Wanted: the piece between a drone's motor and the pod it stands on. It also carries the speed controller below and takes away its heat.

Origin on the motor's axis at the motor's foot; x points outward along the arm; mm.
- Motor: foot 44 across, four M3 threads on a 25 circle at 45°. Three sleeved leads leave through 4 mm holes at radius 18.3, at 0°, 90° and 270°. A clip 7 across reaches 0.4 below the foot, and the shaft's end 1.8.
- Pod: a ring 61 across, its face 2.5 below the foot. M2.5 screws come up from below on a 55 circle at 45°.
- Controller: its back 5 below the foot, with M2.5 screws at (12.7, −12.7) and (−12.7, 12.7).
- Pad: 3 mm silicone with a 9 mm hole at the centre, squeezed to 2.5 between plate and controller. It carries the heat across and seals the lead holes and the shaft's hole against rain.

The motor lifts with 21 N and twists with 0.48 N m. Outdoors. 12,000 a year.

Heat and motor load both ask for metal, and the room between foot and pod is 2.5 mm. A flat plate of that thickness in 5052-H32 fills it. At 12,000 a year it is blanked and pierced in a die, then anodised.

The outline is a 60 mm circle with lobes round the four pod screws. These thread straight into the plate. M2.5 has a pitch of 0.45 mm, so 2.5 mm gives five and a half turns, and thrust adds only 21/4 = 5.3 N a screw.

The motor's screws pass up through 3.2 mm holes. The leads have 4 mm holes that match the foot's. A 9 mm hole at the centre leaves 1 mm round the clip.

Two 4.2 mm holes take self-clinching standoffs for the board. Their edges lie 1.8 mm from the nearest motor screw holes, so they are drilled to size after stamping.

CAD program (build123d, mm):

```python
"""Motor plate. Carries the motor above and the speed controller below, and spreads the controller's heat."""

import math
from build123d import *

CLEAR = 3.2
POD_R = 30.5
POD_SCREW_R = 27.5
POD_BOSS_R = 4.2
MOUNT_T = 2.5
ESC_SCREWS = [(12.7, 12.7), (-12.7, -12.7)]  # on the board, which hangs face down
PHASE_R = 18.3
PHASE_ANGLES = (0, 90, 270)
LEAD_HOLE = 4
STANDOFF_D = 4.2  # self-clinching, M2.5
SHAFT_ROOM = 9  # in plate and pad, round the shaft's end and its clip
FOOT_CIRCLE = 25


def polar(r, angle):
    return r * math.cos(math.radians(angle)), r * math.sin(math.radians(angle))


def discs(plane, points, d):
    with BuildSketch(plane) as sketch:
        with Locations(*points):
            Circle(d / 2)
    return sketch.sketch


def level(z):
    return Plane.XY.offset(z)


POD_SCREWS = [polar(POD_SCREW_R, 45 + 90 * k) for k in range(4)]
FOOT_SCREWS = [polar(FOOT_CIRCLE / 2, 45 + 90 * k) for k in range(4)]
LEAD_HOLES = [polar(PHASE_R, angle) for angle in PHASE_ANGLES]
STANDOFFS = [(x, -y) for x, y in ESC_SCREWS]


def pod_outline(z):
    with BuildSketch(level(z)) as sketch:
        Circle(POD_R - 0.5)
        with Locations(*POD_SCREWS):
            Circle(POD_BOSS_R - 0.1)
        fillet(sketch.vertices(), 3)
    return sketch.sketch


with BuildPart() as plate:
    extrude(pod_outline(0), -MOUNT_T)
    for points, d in ((POD_SCREWS, 2.5), (FOOT_SCREWS, CLEAR), (LEAD_HOLES, LEAD_HOLE), (STANDOFFS, STANDOFF_D), ([(0, 0)], SHAFT_ROOM)):
        extrude(discs(Plane.XY, points, d), -MOUNT_T, mode=Mode.SUBTRACT)

result = plate.part
```
